Where a strut's ground stainless rod, 57.94 mm in diameter, leaves its guide tube, something must steady it. The rod slides at up to 20 mm/s over 108 mm of stroke, greased, and does not turn. The seat is a ring with a 62 mm bore, 18 deep and open toward the tube; a wiper seal sits behind it, in a 61 mm groove whose step backs the bush. The ring is aluminium 6061-T6. A rubber stop, 2 mm thick, 58.5 mm in bore and 63.5 mm outside, is bonded to the bush's end toward the tube; at full stroke the drive can press on it with some 10 kN. The strut is pinned at both ends, so the side load comes only from its own weight and the play in its guides; allow 500 N. The yearly need is 120.

Bronze on ground stainless is a safe sliding pair at 20 mm/s, and the load is light: 500 N over 58 × 18 mm is 0.5 MPa. At the end stop, 10 kN passes along the bush into the step behind it. They touch between 61 and 61.96 mm, over 93 mm², which makes 108 MPa; the ring's aluminium yields at about 276 MPa. Play matters more than strength here.

I bore the bush to 58 mm, which gives the rod 0.06 mm of clearance. The outside is 61.96 mm, 0.04 mm under its seat, so it slips in and is bonded without a press squeezing the bore. That leaves a wall just under 2 mm.

It is 18 mm long and fills its seat, flush with the ring's end. The bore has a 0.5 mm chamfer at the end toward the tube, where the rod enters.

Phosphor bronze tube is near the final size. The bush is turned and bored in one chucking, which keeps both diameters concentric, then parted off.

The model, in CadQuery:

```python
"""Rod bush."""

import cadquery as cq

EDGE = 0.5  # lead-in chamfer
SMALL_EDGE = 0.3
FIT = 0.04  # off a spigot in its bore
BUSH_D, BUSH_L = 62, 18
ROD_D = 58

bush = (
    cq.Workplane("XY")
    .circle((BUSH_D - FIT) / 2)
    .circle(ROD_D / 2)
    .extrude(BUSH_L)
)
bush = bush.faces("<Z").edges(cq.selectors.RadiusNthSelector(0)).chamfer(EDGE)
bush = bush.faces("<Z").edges(cq.selectors.RadiusNthSelector(-1)).chamfer(SMALL_EDGE)

result = bush
```
